When a draw die closes, guides on its upper half come down into pockets in the lower half and rub on replaceable faces there; this part is one such face. It sits on a flat upright iron seat, 140 x 140 mm, above a ledge that stands 14 mm out from the seat and 70 mm below its centre. Four M12 threads lie 40 mm either side of the centre, two of them 40 mm above it and two 45 mm below. The rubbing face must stand 20 mm from the seat. The guide carries self-lubricating bronze, may arrive slightly out of line from above, and can push with 76 kN. We need 60 a year.

Bronze should wear before this face does, so the plate is 42CrMo4, milled, hardened, then ground on both faces to hold the 20 mm.

It fills the seat at 140 x 140 and stands on the ledge, which takes the downward rub off the screws. Less the lead-in and the screw holes, about 16,800 mm² rubs, so 76 kN gives 4.5 MPa.

An M12 cap head is 12 mm high. I sink it 13 mm, which keeps it 1 mm under the face and leaves 7 mm of steel beneath. Along the top edge a lead-in, 8 mm high and 4.6 mm deep, catches a guide that comes down out of line. The upper counterbores end 12 mm below it. Corners are R2 and the other outer edges are broken by 0.5 mm, those round the lead-in too. The lead-in's lower edge is broken after grinding, since the bronze slides over it and a sharp hardened edge would scrape it.

The part in build123d (millimetres):

```python
"""Guide plate. Hardened; the upper die's self-lubricating plates run on it.

Drawn lying on its back: the origin is the seat's centre, +y is up and +z points out of the seat.
"""

from math import radians, tan
from build123d import *

PLATE_T = 20
LEAD_IN = 8
LEAD_ANGLE = 30
PLATE_R, PLATE_CHAMFER = 2, 0.5  # corners and edges of the plates
GUIDE_W = 140
GUIDE_H = 140
GUIDE_HOLES = [(x, y) for x in (-40, 40) for y in (-45, 40)]
METRIC = {6: (1, 10, 5, 6.6, 11), 8: (1.25, 13, 6, 9, 15), 10: (1.5, 16, 8, 11, 18), 12: (1.75, 18, 10, 13.5, 20), 16: (2, 24, 14, 17.5, 26)}
DOWN = (Align.CENTER, Align.CENTER, Align.MAX)


def on(seats, points, lift=0):
    return [seat * Pos(x, y, lift) for seat in seats for x, y in points]


PLATE_SINK = 13


def bore(mouths, d, depth):
    with Locations(*mouths):
        Cylinder(d / 2, depth, align=DOWN, mode=Mode.SUBTRACT)


def counterbore(mouths, size, sink, depth):
    bore(mouths, METRIC[size][3], depth)
    bore(mouths, METRIC[size][4], sink)


width = GUIDE_W
height = GUIDE_H
holes = GUIDE_HOLES

with BuildPart() as plate:
    with BuildSketch():
        RectangleRounded(width, height, PLATE_R)
    extrude(amount=PLATE_T)
    counterbore(on([Pos()], holes, PLATE_T), 12, PLATE_SINK, PLATE_T)
    with BuildSketch(Plane.YZ), Locations((height / 2, PLATE_T)):
        Polygon((0, 0), (-LEAD_IN, 0), (0, -LEAD_IN * tan(radians(LEAD_ANGLE))), align=None)
    extrude(amount=width / 2, both=True, mode=Mode.SUBTRACT)
    back, *_, lead_in, front = plate.faces().sort_by(Axis.Z)
    rim = front.edges().sort_by(Axis.Y)[:-1] + lead_in.edges().sort_by(Axis.Z)[:-1]  # all but the edge between the two
    chamfer(back.outer_wire().edges() + rim, PLATE_CHAMFER)
    # That edge is broken after grinding, since the bronze slides over it
    with BuildSketch(Plane.YZ), Locations((height / 2 - LEAD_IN, PLATE_T)):
        Polygon((PLATE_CHAMFER, 0), (-PLATE_CHAMFER, 0), (PLATE_CHAMFER, -PLATE_CHAMFER * tan(radians(LEAD_ANGLE))), align=None)
    extrude(amount=width / 2, both=True, mode=Mode.SUBTRACT)

result = plate.part
```
